Weather shell for the left drive unit; 100 a year. Datum: on the frame's top, on the unit's centre plane, under the reducer's output shaft. y runs rearward, u outward, z up.

The gear motor fills y -83 to 388, u from -59 outward, z to 166, and is bolted down first. Foot plates stand at y -111 and 709, and a tube passes at z 237. The frame ends at u ±94. A strip 22 wide, a part of its own, is welded inside along the inner wall's foot from y -91 to 369; three M5 screws from under the frame's top hold the shell down by it.

Outer lids lie on the plane u 88, with M4 press nuts (5.4 holes) at z 220, y 24 to 344 and 414 to 654 by 80, and at y -96 and 676, z 64 and 164.

Inner wall: M25 conduit fitting at (y 319, z 204); M4 press studs (4 mm holes) at y 108 and 286, z 145 and 201, and at (415, 128), (654, 128), (462, 200), (550, 183). Rear wall: two 22 mm fittings at u 52, z 116 and 189.

Rain and hosing. Electrical units weigh a few kilograms.

The gear motor is already in place, so the shell has to come down over it and leave the outer side open for service. I fold top, inner wall and both ends from one blank of 2 mm 5052, which bends to a 2.5 mm radius without cracking. At 100 a year a casting or press tool wouldn't pay.

It is 800 mm long, from y -110 to 690, and 234 high, so it fits between the foot plates and under the tube. The inner wall stands at u -92, inside the frame's edge.

Along the top and both ends of the open side, return flanges 24 mm deep stiffen the edge and form the lids' seat at u 88. They carry the thirteen nut holes and meet in mitres at the top corners. For folding, the upright corner seams are left 0.2 open and the mitres 0.4, with a 4.5 notch at each top corner where the bends meet; all are then welded shut and dressed against rain.

The inner wall has eight 4 mm stud holes and a 25.5 hole for the conduit; the rear wall has two of 22.5. Powder coating follows welding.

The part in FreeCAD (millimetres):

```python
"""Left housing.

The datum on the frame's top, under the output shaft, lies at y = 191, z = 356 here.
The shell is drawn with x = u, then mirrored, so that in the result x = -u.
"""

import FreeCAD as App
import Part
from FreeCAD import Vector

FRAME_TOP = 356
HOUSING_WIDTH, HOUSING_FRONT, HOUSING_REAR, HOUSING_TOP = 184, 81, 881, 590
SHEET, SHEET_BEND, RETURN_FLANGE, CORNER_GAP = 2, 2.5, 24, 0.2
GASKET_FITTED = 2
HATCH_U = HOUSING_WIDTH / 2 - SHEET
RETURN_U = HATCH_U - GASKET_FITTED
SILL = 5
SILL_PITCH = 80
SILLS = [(RETURN_U - SILL, 415), (RETURN_U - SHEET - SILL, 725)]  # u and y of two strips on the frame that take the lids' lower screws; the top row of nuts follows their pitch
SILL_HOLES_Y = [(k - 1.5) * SILL_PITCH for k in range(4)]
LID_EDGE = 14
SIDE_SCREW_Z = (420, 520)
CLINCH_NUTS, STUD_HOLE = {4: (5.4, 7.9), 5: (6.4, 8.7)}, 4  # by thread: hole and body
TOP_SCREW_Z = HOUSING_TOP - LID_EDGE
SILL_SCREW_Y = [middle + y for _, middle in SILLS for y in SILL_HOLES_Y]
HOUSING_NUTS = [(y, TOP_SCREW_Z) for y in [SILL_SCREW_Y[0] - SILL_PITCH] + SILL_SCREW_Y] + [
    (y, z) for y in (HOUSING_FRONT + LID_EDGE, HOUSING_REAR - LID_EDGE) for z in SIDE_SCREW_Z]
GLAND_Y, GLAND_Z, CONDUIT = 510, 560, 25
ISOLATOR_AT = (52, 545)
CHARGE_AT = (52, 472)
PANEL_THREAD = 22
DRIVER_AT, DRIVER_SCREWS = (388, 529), (56, 178)  # on the inner wall: centre (y, z), then its studs' spacing along z and y
PANEL_STUDS = [(606, 484), (845, 484), (653, 556), (741, 539)]


def spread(centre, spacing):
    """The corners of a rectangle about a centre; a spacing of 0 gives a pair, or one."""
    return sorted({(centre[0] + a * spacing[0] / 2, centre[1] + b * spacing[1] / 2) for a in (-1, 1) for b in (-1, 1)})


def bent_section(points, thickness, radius, normal):
    """The section of a folded sheet, from the corners of its middle line and its inside radius.
    All bends are square."""
    runs = [(b - a).normalize() for a, b in zip(points, points[1:])]
    setback = radius + thickness / 2
    sides = []
    for offset in (-thickness / 2, thickness / 2):
        side = [points[0] + normal.cross(runs[0]) * offset]
        for corner, before, after in zip(points[1:-1], runs, runs[1:]):
            centre = corner + (after - before) * setback
            a = corner - before * setback + normal.cross(before) * offset
            b = corner + after * setback + normal.cross(after) * offset
            crown = centre + (before - after).normalize() * (a - centre).Length
            side += [a, crown, b]
        side.append(points[-1] + normal.cross(runs[-1]) * offset)
        sides.append(side)
    there, back = sides[0], sides[1][::-1]
    edges = []
    for side, following in ((there, back), (back, there)):
        for i in range(0, len(side), 3):
            edges.append(Part.LineSegment(side[i], side[i + 1]).toShape())
            if i + 3 < len(side):
                edges.append(Part.Arc(side[i + 1], side[i + 2], side[i + 3]).toShape())
        edges.append(Part.LineSegment(side[-1], following[0]).toShape())
    return Part.Face(Part.Wire(edges))


def on_studs(centre, spacing):
    """The studs (y, z) of a unit that hangs on an upright sheet, from their spacing along its own x and y."""
    return spread(centre, spacing[::-1])


WALL_STUDS = on_studs(DRIVER_AT, DRIVER_SCREWS) + PANEL_STUDS


def housing(fittings):
    """Top, inner wall and ends folded from one blank; the outer side is open, with return flanges for the lids.
    It is lowered over the gear motor and stays on the frame."""
    # Corner seams and mitres are TIG welded shut and dressed to R1, and flanges and holes deburred by hand, before coating; drawn as they leave the brake
    half, zone = SHEET / 2, SHEET + SHEET_BEND
    inner, top, front, rear = -HOUSING_WIDTH / 2, HOUSING_TOP, HOUSING_FRONT, HOUSING_REAR
    X, Y, Z = Vector(1, 0, 0), Vector(0, 1, 0), Vector(0, 0, 1)

    across = [Vector(x, front + zone, z) for x, z in (
        (inner + half, FRAME_TOP), (inner + half, top - half), (RETURN_U - half, top - half), (RETURN_U - half, top - RETURN_FLANGE))]
    box = bent_section(across, SHEET, SHEET_BEND, Y).extrude(Y * (rear - front - 2 * zone))
    along = [Vector(inner + zone, y, z) for y, z in (
        (front + half, FRAME_TOP), (front + half, top - half), (rear - half, top - half), (rear - half, FRAME_TOP))]
    sheets = [bent_section(along, SHEET, SHEET_BEND, X).extrude(X * (RETURN_U - inner - 2 * zone))]
    sheets.append(Part.makeBox(SHEET, rear - front - 2 * (SHEET + CORNER_GAP), top - zone - FRAME_TOP,
                               Vector(inner, front + SHEET + CORNER_GAP, FRAME_TOP)))
    cuts = []
    for y, way in ((front, 1), (rear, -1)):
        end = [Vector(inner, y + way * half, FRAME_TOP), Vector(RETURN_U - half, y + way * half, FRAME_TOP),
               Vector(RETURN_U - half, y + way * RETURN_FLANGE, FRAME_TOP)]
        sheets.append(bent_section(end, SHEET, SHEET_BEND, Z).extrude(Z * (top - zone - FRAME_TOP)))
        mitre = Part.makeBox(SHEET, 2 * RETURN_FLANGE, 2 * CORNER_GAP, Vector(RETURN_U - SHEET, -RETURN_FLANGE, -CORNER_GAP))
        mitre.rotate(Vector(0, 0, 0), X, -45 * way)
        mitre.translate(Vector(0, y + way * RETURN_FLANGE / 2, top - RETURN_FLANGE / 2))
        cuts.append(mitre)  # the flanges meet in a mitre
    box = box.multiFuse(sheets).removeSplitter()

    for y, z in HOUSING_NUTS:
        cuts.append(Part.makeCylinder(CLINCH_NUTS[4][0] / 2, SHEET, Vector(RETURN_U - SHEET, y, z), X))
    cuts.append(Part.makeCylinder(CONDUIT / 2 + 0.25, SHEET, Vector(inner, GLAND_Y, GLAND_Z), X))
    for y, z in WALL_STUDS:
        cuts.append(Part.makeCylinder(STUD_HOLE / 2, SHEET, Vector(inner, y, z), X))
    for x, z in fittings:
        cuts.append(Part.makeCylinder(PANEL_THREAD / 2 + 0.25, SHEET, Vector(x, rear - SHEET, z), Y))
    return box.cut(cuts)


result = housing((ISOLATOR_AT, CHARGE_AT)).mirror(Vector(0, 0, 0), Vector(1, 0, 0))
Part.show(result)
```
